- Moving contact of one pole of an 80 A, 10 kA breaker. Datum: its 2.5 mm pivot pin.
- Closed, it presses on a flat silver tip 23.4 mm behind the pivot and 6 mm below. Cost rules out a second silver tip.
- It sits between hubs 3.2 mm apart.
- A carrier lifts it by a lug 3.6 mm below the pivot, 13.5 to 16.5 mm along. A trip paddle strikes the same edge at 7 to 11 mm. Once closed, the carrier turns 7° further, of which play and flexing in the linkage that drives it take up about half.
- Contact spring: 4.2 mm outside, 15 N, seated 14 mm along and 0.8 mm above the pivot.
- A copper block for the braids, 7.5 x 4.5 mm, is welded to its left side, 21 mm along and 4.25 mm below.
- The arc must pass to a steel runner 32 mm behind the pivot.
- On the right, a guide rib lies 1.8 mm from the arm's mid-plane.
- 200,000 a year.

Copper ETP carries the 80 A, and a flat 3 mm blank is the cheapest form for it. That thickness leaves 0.1 mm a side between the hubs and 0.3 mm to the guide rib.

The arm touches the silver tip with a heel of 4 mm radius, so the contact stays a line as the angle changes. Heavy silver plating, 10 µm, is applied after the braid block is welded on. It does not replace a second tip: it keeps the contact's resistance low while new, but arcs burn through it at the heel, and bare copper then presses on the silver tip. The temperature rise at 80 A must therefore also be measured on arms worn by switching, before release.

The block sits beside the heel, so the current crosses only the end of the arm. The spring can therefore have a 4.6 mm wide notch, which leaves 4.4 mm of depth. The tip force is 15 × 14 / 23.4 = 9 N, and the notch sees 9 × 9.4 / 9.7 = 9 MPa.

The lower edge is straight from pivot to heel, for the lug and the paddle. Beyond the heel a horn runs out to 30 mm. It passes the runner by 1.8 mm and leads the arc across.

CAD program (build123d, mm):

```python
"""Contact arm."""

from build123d import *

PLAY = 0.2
PIVOT = Vector(-47.5, 52)
PIN_D = 2.5
WIPE = 7  # play and flexing in the linkage take up about half of it
ARM_T = 3
ARM_EDGE = -3.6
ARM_SEAT = Vector(14, 0.8)
COIL_Y = -37.5
COIL_R = 6.8
COIL_WIRE = 3.8
TAIL_Y = COIL_Y + COIL_R + COIL_WIRE / 2
TIP = Vector(TAIL_Y + 4.7, 46)


def turned(point, angle):
    return Vector(point).rotate(Axis.Z, angle)


def polar(radius, angle):
    return turned((radius, 0), angle)


def outline(*points, mode=Mode.ADD):
    face = Face(Wire.make_polygon([Vector(p) for p in points]))
    add(face if face.normal_at().Z > 0 else -face, mode=mode)


def patch(u0, u1, v0, v1, mode=Mode.ADD):
    outline((u0, v0), (u1, v0), (u1, v1), (u0, v1), mode=mode)


def discs(radius, *centres, mode=Mode.ADD):
    with Locations(*centres):
        Circle(radius, mode=mode)


heel = turned(TIP - PIVOT + (0, 4), -WIPE)
with BuildPart() as arm:
    with BuildSketch():
        outline((0, ARM_EDGE), (heel.X, ARM_EDGE), heel + polar(4, -55), (30, -4), (30, -1.5), (22, 3), (0, 3))
        Circle(3.8)
        discs(4, heel)
        with Locations(ARM_SEAT):
            patch(-2.3, 2.3, 0, 3, mode=Mode.SUBTRACT)
        Circle((PIN_D + PLAY) / 2, mode=Mode.SUBTRACT)
    extrude(amount=ARM_T)

result = arm.part
```
